Users who run several grippers want a plain light patch on each one, where they can write its number. It goes on an upright anodised flat, 25.8 mm wide and clear for 20 mm up from the housing's lower edge, where a 10 mm wide bolt pocket begins. The place sees dry workshop air, light dust, greasy fingers and 5 to 60 °C but no load, and the yearly need is 600.

A number of a few characters needs a strip rather than a plate, so I make it 18 by 6 mm. On a flat 25.8 mm wide that leaves 3.9 mm at each end, enough for sticking it on by hand without reaching an edge. Its height also fits easily below the bolt pocket.

The material is white self-adhesive PET film, 0.1 mm thick. It stands grease and the temperature range, where paper would soak and tear. Adhesive needs no holes in a housing that holds air pressure.

A steel-rule die cuts the plain rectangle in one stroke. The face stays blank, so one label serves every user.

CAD program (OpenSCAD, mm):

```openscad
// Label.

$fn = 96;

LABEL_L = 18;
LABEL_H = 6;
LABEL_T = 0.1;

module label() {
    linear_extrude(LABEL_T)
        square([LABEL_L, LABEL_H], center = true);
}

label();
```
